Four cells in a toy-sized robot are changed through its back, often and by beginners. This door covers them.

- It closes an opening 49 × 46 mm with 1.5 mm corner radii, in a plate 1.5 mm thick.
- It must open and close by hand, without a tool, and stay shut when the robot falls over.
- The cells lie side by side across the 46 mm, at 11.5 mm pitch. Their tops are 2.8 mm below the plate's outer face, and the door must keep them from rising.
- Free depth below the outer face is 2.7 mm, and 5 mm over the middle 26 mm of each long side.
- A switch rim stands 25.7 mm from the opening's centre on one short side, and plugs 26 mm on the other.
- 1,000 a year, indoor use.

To open without a tool, the door needs catches that flex, so I mould it in ABS with the springs built in.

A 51 × 49 mm plate lies on the opening's edge, clear of switch and plugs. A lip 2.5 mm deep enters the opening with 0.2 mm of play. Slots free the lip over 30 mm on each long side, which makes a spring 1.2 mm thick held at both ends. Its barb catches 0.5 mm under the plate. Pressing it in strains the ABS by 12 × 1.2 × 0.5 / 30² = 0.8%, which it can repeat.

The barbs reach 3.6 mm down, so they stand at mid-length, where there is depth for them. Two small grips above them let thumb and finger pinch both latches together.

A central rib across all four cells ends 0.3 mm above them and keeps them down. Two lands in the mould reach down past the plate's cut-away edges and form the barbs' catching faces, so there is no slide.

CAD program (FreeCAD, mm):

```python
"""Battery door. It lies on the back cover with its lip in the hatch, and comes off when thumb and finger pinch the two latches."""

import math
import FreeCAD as App
import Part
from FreeCAD import Vector

WALL = 1.5
TORSO_CORNER = 2
DRAFT = 0.5
ROOT_R = 0.6
SMALL_R = 0.4
RIB_T = 1.2
GUIDE_PLAY = 0.1
HATCH = (49, 46)  # the opening over the cells
HATCH_R = 1.5
DOOR = (51, 49)
DOOR_PLAY = 0.2
DOOR_LIP = 2.5
LATCH_L = 30  # the lip is cut free over this length, and bends by the catch: 0.8% of strain, 4.5 N
LATCH_W = 8
LATCH_CATCH = 0.5
LATCH_LEAD = 1.5
LATCH_LAND = 0.5
LATCH_Y = HATCH[1] / 2 - DOOR_PLAY
LATCH_Z = -WALL - GUIDE_PLAY
CELL_PITCH = 11.5
CELL_D = 10.3

lip = HATCH[0] - 2 * DOOR_PLAY, 2 * LATCH_Y
inside, tip, foot = LATCH_Y - RIB_T, HATCH[1] / 2 + LATCH_CATCH, LATCH_Z - LATCH_LAND - LATCH_LEAD
lean = math.tan(math.radians(2 * DRAFT))


def rectangle(length, width, inset, z):
    x, y = length / 2 - inset, width / 2 - inset
    return Part.makePolygon([Vector(x, y, z), Vector(-x, y, z), Vector(-x, -y, z), Vector(x, -y, z), Vector(x, y, z)])


def rounded_rectangle(length, width, radius, inset, z):
    x, y, r = length / 2 - radius, width / 2 - radius, radius - inset
    k = r * math.sqrt(0.5)
    return Part.Wire([
        Part.Arc(Vector(x + r, y, z), Vector(x + k, y + k, z), Vector(x, y + r, z)).toShape(),
        Part.LineSegment(Vector(x, y + r, z), Vector(-x, y + r, z)).toShape(),
        Part.Arc(Vector(-x, y + r, z), Vector(-x - k, y + k, z), Vector(-x - r, y, z)).toShape(),
        Part.LineSegment(Vector(-x - r, y, z), Vector(-x - r, -y, z)).toShape(),
        Part.Arc(Vector(-x - r, -y, z), Vector(-x - k, -y - k, z), Vector(-x, -y - r, z)).toShape(),
        Part.LineSegment(Vector(-x, -y - r, z), Vector(x, -y - r, z)).toShape(),
        Part.Arc(Vector(x, -y - r, z), Vector(x + k, -y - k, z), Vector(x + r, -y, z)).toShape(),
        Part.LineSegment(Vector(x + r, -y, z), Vector(x + r, y, z)).toShape(),
    ])


def slot(length, width, inset, z):
    x, r = (length - width) / 2, width / 2 - inset
    return Part.Wire([
        Part.Arc(Vector(x, -r, z), Vector(x + r, 0, z), Vector(x, r, z)).toShape(),
        Part.LineSegment(Vector(x, r, z), Vector(-x, r, z)).toShape(),
        Part.Arc(Vector(-x, r, z), Vector(-x - r, 0, z), Vector(-x, -r, z)).toShape(),
        Part.LineSegment(Vector(-x, -r, z), Vector(x, -r, z)).toShape(),
    ])


def drafted(outline, size, z, height, slope=lean):
    """Solid from z to z + height that narrows by the slope on each side."""
    return Part.makeLoft([outline(*size, 0, z), outline(*size, slope * abs(height), z + height)], True, True)


def pair(shape, y):
    return [shape.translated(Vector(0, -y, 0)), shape.translated(Vector(0, y, 0))]


door = drafted(rounded_rectangle, (*DOOR, TORSO_CORNER), 0, WALL)
notch = drafted(rounded_rectangle, (LATCH_L, 2 * WALL, ROOT_R), 0, WALL, -lean)
for cutter in pair(notch, LATCH_Y + WALL):
    door = door.cut(cutter)
top = max(door.Faces, key=lambda f: f.CenterOfMass.z)
door = door.makeChamfer(WALL / 5, top.Edges)

door = door.fuse(drafted(rounded_rectangle, (*lip, HATCH_R + ROOT_R), 0, -DOOR_LIP)).removeSplitter()
cavity = (lip[0] - 2 * RIB_T, 2 * (inside + lean * DOOR_LIP), HATCH_R + ROOT_R - RIB_T)
door = door.cut(drafted(rounded_rectangle, cavity, -DOOR_LIP, DOOR_LIP)).removeSplitter()

# this rib keeps the cells down
rib = drafted(slot, (3 * CELL_PITCH + CELL_D / 2, 0.6 * WALL), 0, -DOOR_LIP)
door = door.fuse(rib.rotated(Vector(0, 0, 0), Vector(0, 0, 1), 90)).removeSplitter()
floor = max([f for f in door.Faces if abs(f.CenterOfMass.z) < 0.001], key=lambda f: f.Area)
door = door.makeFillet(SMALL_R, floor.Edges)

# slots free the latches
latch_slot = drafted(slot, (LATCH_L, RIB_T + 2 * lean * WALL), WALL, -WALL)
for cutter in pair(latch_slot, inside - RIB_T / 2):
    door = door.cut(cutter)
door = door.removeSplitter()

# their grips
grip = drafted(rectangle, (LATCH_W, RIB_T), 0, 2 * WALL)
door = door.multiFuse(pair(grip, (inside + LATCH_Y) / 2)).removeSplitter()

# and their barbs
points = [(inside, 0), (inside - lean * foot, foot), (LATCH_Y - GUIDE_PLAY, foot), (tip, foot + LATCH_LEAD), (tip, LATCH_Z), (LATCH_Y - lean * LATCH_Z, LATCH_Z), (LATCH_Y, 0), (inside, 0)]
profile = Part.Face(Part.makePolygon([Vector(-LATCH_W / 2, y, z) for y, z in points]))
barb = profile.extrude(Vector(LATCH_W, 0, 0))
door = door.multiFuse([barb, barb.mirror(Vector(0, 0, 0), Vector(0, 1, 0))]).removeSplitter()

result = door
Part.show(result)
```
